A servo motor beside a hollow reducer drives the reducer's input through this gear, at up to 430 rpm in a grease bath. The pinion has 20 teeth of module 1.25, 20° pressure angle, on a centre 85 mm away. Heights count down from the gear's top face, where the reducer's input flange, 116 mm across, sits with a 76 mm spigot 3 mm long and six M5 threads on a 102 mm circle.

The pinion's 20 mm of teeth are centred 9 mm down. A ball bearing, 80 x 100 x 10, steadies the gear from 20 to 30 mm down. A tube of 67 mm, and of 65 mm from 20 mm down, runs through the middle at another speed and must not touch. The motor gives 4 Nm, and 12 at peak, in both directions. Yearly need: 200.

The centre distance fixes the teeth: 2 × 85 / 1.25 − 20 = 116. The peak tooth force is 12 / 0.0125 = 960 N. On an 18 mm face that is 960 / (18 × 1.25) = 43 MPa before the tooth-form factor, so the load is modest. Wear from constant reversing matters more, and I case-harden 16MnCr5. The face is 2 mm narrower than the pinion's, so small errors in height don't cost contact.

The blank is turned and drilled, then hobbed while soft. After hardening, the bearing seat and the 76 mm recess are ground, because they set how true the gear runs. The recess is 4 mm deep, so the flange seats on its face and not on the spigot's end. An 86 mm shoulder meets the bearing's inner ring. The M5 heads sink 6 mm into the underside, clear of the bearing. The 69 mm bore leaves at least 1 mm all round the tube.

The model, in CadQuery:

```python
"""Centre gear. Z counts up from the underside of the teeth, so the top face is at Z = 18.

WHEEL_Z and WHEEL_BEARING_Z count up from a level 18 mm below that underside.
"""

from math import acos, cos, degrees, pi, radians, sin, tan
import cadquery as cq

CLEAR = {4: 4.5, 5: 5.5, 6: 6.6, 8: 9, 10: 11, 12: 13.5}
SINK = {5: 10, 8: 14, 10: 18}
PRESS = 0.02
LEAD_IN = 1
EDGE = 0.5
SLEEVE_BORE = 69
MODULE = 1.25
WHEEL_TEETH = 116
BACKLASH = 0.06
WHEEL_FACE = 18
WHEEL_Z = 18
WHEEL_PCD, WHEEL_SCREWS, WHEEL_SINK, WHEEL_PILOT, WHEEL_SHOULDER_D = 102, 6, 6, (76, 3), 86
WHEEL_BEARING = (80, 100, 10)
WHEEL_BEARING_Z = 6


def polar(r, angle):
    return r * cos(radians(angle)), r * sin(radians(angle))


def chamfered(profile):
    """A turned profile of (diameter, z), or (diameter, z, chamfer), as plain (radius, z) corners."""
    corners, points = [cq.Vector(p[0] / 2, p[1]) for p in profile], []
    for k, (p, corner) in enumerate(zip(profile, corners)):
        neighbours = (corners[k - 1], corners[(k + 1) % len(corners)])
        points += [corner + (n - corner).normalized() * p[2] for n in neighbours] if len(p) > 2 else [corner]
    return [(p.x, p.y) for p in points]


def gear_outline(teeth):
    """Involute spur teeth of 20 degrees, the first on +X."""
    pitch, step = MODULE * teeth / 2, 360 / teeth
    base, tip, root = pitch * cos(radians(20)), pitch + MODULE, pitch - 1.25 * MODULE
    involute = lambda r: tan(acos(min(base / r, 1))) - acos(min(base / r, 1))
    half = lambda r: degrees((pi * MODULE / 2 - BACKLASH) / 2 / pitch + involute(pitch) - involute(r))
    toe = root + 0.15 * MODULE
    flank = [toe + (tip - toe) * t for t in (0, 0.2, 0.45, 0.7, 1)]
    heel = half(toe) + degrees(0.15 * MODULE / root)
    sketch = cq.Workplane("XY").moveTo(*polar(root, -heel))
    for k in range(teeth):
        a = k * step
        sketch = (
            sketch.radiusArc(polar(toe, a - half(toe)), -0.2 * MODULE)
            .spline([polar(r, a - half(r)) for r in flank[1:]], includeCurrent=True)
            .radiusArc(polar(tip, a + half(tip)), -tip)
            .spline([polar(r, a + half(r)) for r in flank[-2::-1]], includeCurrent=True)
            .radiusArc(polar(root, a + heel), -0.2 * MODULE)
            .radiusArc(polar(root, a + step - heel), -root)
        )
    return sketch.close()


WHEEL_D = MODULE * (WHEEL_TEETH + 2)
WHEEL_SEAT_Z = WHEEL_BEARING_Z + WHEEL_BEARING[2] - WHEEL_Z


def wheel_profile(stock=0):
    """The centre gear's blank; stock stays on what is ground after hardening."""
    seat, pilot, end = WHEEL_BEARING[0] + PRESS + 2 * stock, WHEEL_PILOT[0] - 2 * stock, WHEEL_SEAT_Z - WHEEL_BEARING[2] + EDGE
    return [(SLEEVE_BORE, end, EDGE), (seat, end, EDGE + stock), (seat, WHEEL_SEAT_Z), (WHEEL_SHOULDER_D, WHEEL_SEAT_Z), (WHEEL_SHOULDER_D, 0, LEAD_IN), (WHEEL_D, 0, EDGE), (WHEEL_D, WHEEL_FACE, EDGE),
            (pilot, WHEEL_FACE, EDGE + stock), (pilot, WHEEL_FACE - WHEEL_PILOT[1] - 1), (SLEEVE_BORE, WHEEL_FACE - WHEEL_PILOT[1] - 1, EDGE)]


result = (
    cq.Workplane("XZ")
    .polyline(chamfered(wheel_profile()))
    .close()
    .revolve(360, (0, 0, 0), (0, 1, 0))
    .intersect(gear_outline(WHEEL_TEETH).extrude(2 * WHEEL_FACE, both=True))
    .copyWorkplane(cq.Workplane("XY").workplane(invert=True))
    .polarArray(WHEEL_PCD / 2, 0, 360, WHEEL_SCREWS)
    .cboreHole(CLEAR[5], SINK[5], WHEEL_SINK)
)
```
